A spindle body 80 mm in diameter is held in a floating steel ring by a shoulder, 85 across and 5 thick. Your part clamps that shoulder.

Datum: the floating ring's front face, measuring backwards. The ring has an M88 x 1 internal thread from the face to 4.5 mm, then a relief to 6. The shoulder's front face lies at 5.5 and its rear face bears on the ring. Ahead of the datum a bore of 95 mm is free for 5 mm.

A side load of 105 N at the tool tips the body in the ring with 16 N m. The joint must not open, nor work loose when the ring strikes its home stop. The fitter reaches it only from the front, over the body, with a tubular key. One per spindle, 200 a year.

To keep the joint closed under 16 N m, the clamp has to exceed about 2 × 16 / 0.041 = 780 N. Tightened to 35 N m, an M88 x 1 thread gives some 2.5 kN at a friction of 0.15, so there is a good margin against tipping. Clamp alone is not enough at the home stop: each blow there throws the body forward against the lock ring, and under such jolts the thread can slip and turn back little by little. So the ring goes in with medium thread lock, on threads free of grease.

The ring is 7 mm long, which leaves it 1.5 mm proud of the face when it seats on the shoulder. Its bore is 80.6, clear of the body by 0.3 mm all round. Four slots, 4 wide and 2 deep, across the front face take the tubular key.

The wall is only 3.7 mm with a thread on it, so I choose 42CrMo4 and not a soft steel, blackened against rust. Tube stock saves boring out the middle; the ring is turned and threaded, then slotted.

CAD program (build123d, mm):

```python
"""Lock ring. z = 0 is its slotted front face, 1.5 mm ahead of the floating ring's front face; +Z runs backwards."""

import math
from build123d import *

EDGE, LEAD = 0.3, 0.5  # broken edge, lead-in chamfer
BODY_D = 80
LOCK_THREAD = 88
LOCK_L = 7
LOCK_SLOT = (4, 2)
LOCK_OUT = [(LOCK_THREAD, 0, LEAD), (LOCK_THREAD, LOCK_L, LEAD)]
LOCK_IN = [(BODY_D + 0.6, 0, EDGE), (BODY_D + 0.6, LOCK_L, EDGE)]
UP = (Align.CENTER, Align.CENTER, Align.MIN)


def contour(outside, inside):
    """The half section (radius, z) between two outlines, with its corners chamfered."""
    corners = [(c[0] / 2, c[1], c[2] if len(c) > 2 else 0) for c in outside + inside[::-1]]
    points = []
    for before, (r, z, size), after in zip(corners[-1:] + corners, corners, corners[1:] + corners[:1]):
        for other in (before, after) if size else ():
            share = size / math.dist((r, z), other[:2])
            points.append((r + (other[0] - r) * share, z + (other[1] - z) * share))
        if not size:
            points.append((r, z))
    return points


def half_section(outside, inside):
    with BuildSketch(Plane.XZ, mode=Mode.PRIVATE) as sketch:
        Polygon(*contour(outside, inside), align=None)
    return sketch.sketch


with BuildPart() as ring:
    revolve(half_section(LOCK_OUT, LOCK_IN), Axis.Z)
    with PolarLocations(0, 2, 0, 180):
        Box(2 * LOCK_THREAD, *LOCK_SLOT, align=UP, mode=Mode.SUBTRACT)

result = ring.part
```
